- Centres a skid rod in the end of a larger sleeve on a drone's landing gear, and closes the gap between them.
- Sleeve: carbon tube, 16 mm outside, 14 mm bore, 204 mm long, with one bush at each end.
- Rod: carbon tube, 10 mm outside, running right through both bushes.
- All three are bonded together.
- A landing on one foot, 118 mm beyond the sleeve's end, presses the rod sideways on the nearer bush with about 240 N.
- Grass, grit and wet ground; knocks from outside.
- Yearly need: 400.

The bush spreads a sideways load between two thin carbon tubes and protects the sleeve's cut end. It is a simple round part, turned from 6061, with shank and bore cut in one chucking so that rod and sleeve share an axis. It is then black anodised, and the adhesive must part it from the carbon everywhere, under the flange too: in the wet, carbon corrodes bare aluminium that touches it.

The shank is 13.8 mm across and 12 mm long; the bore is 10.2 mm. Both leave 0.1 mm a side for adhesive. A 17 mm flange, 5 mm thick, stops against the sleeve and covers its edge by 0.5 mm all round.

The bore runs through shank and flange, 17 mm in all, so the landing load presses on the rod with 240 / (10.2 x 17) = 1.4 MPa on average. The ends of the bore bear far more, because the bonded bush also keeps the rod from tilting. The bushes' middles are 197 mm apart and the foot is 121.5 mm beyond the nearer one, so the foot carries 240 x 197 / 318.5 = 148 N and bends the rod there with 18 N m. If the bush held all of that, its ends would press on the rod with 6 x 18000 / (10.2 x 17²) = 37 MPa. The shank has only 12 mm in the sleeve, its middle 124 mm from the foot, and would press there with 6 x 148 x 124 / (13.8 x 12²) + 148 / (13.8 x 12) = 56 MPa. The rod's run to the far bush takes a part of the bending from both. A structural epoxy bears about 60 MPa in compression, so both joints hold, but with much less in hand than the average suggests, and the shank's with little. The nose is chamfered 1.5 mm outside, to slide over grass, and 0.8 mm at the bore's mouth.

The part in CadQuery (millimetres):

```python
"""Skid bush."""

import cadquery as cq

BUSH_FLANGE = (17, 5)
BUSH_LENGTH = 12
BUSH_SHANK = 13.8
BUSH_BORE = 10.2


def half_section(*points):
    """The closed (radius, z) outline of a round piece."""
    return cq.Workplane("XZ").polyline(points).close()


(flange, thick), shank = BUSH_FLANGE, BUSH_SHANK / 2
bush = half_section(
    (BUSH_BORE / 2, -BUSH_LENGTH),
    (shank - 0.5, -BUSH_LENGTH),
    (shank, 0.5 - BUSH_LENGTH),
    (shank, 0),
    (flange / 2, 0),
    (flange / 2, thick - 1.5),
    (flange / 2 - 1.5, thick),
    (BUSH_BORE / 2 + 0.8, thick),
    (BUSH_BORE / 2, thick - 0.8),
).revolve(360, (0, 0, 0), (0, 1, 0))

result = bush
```
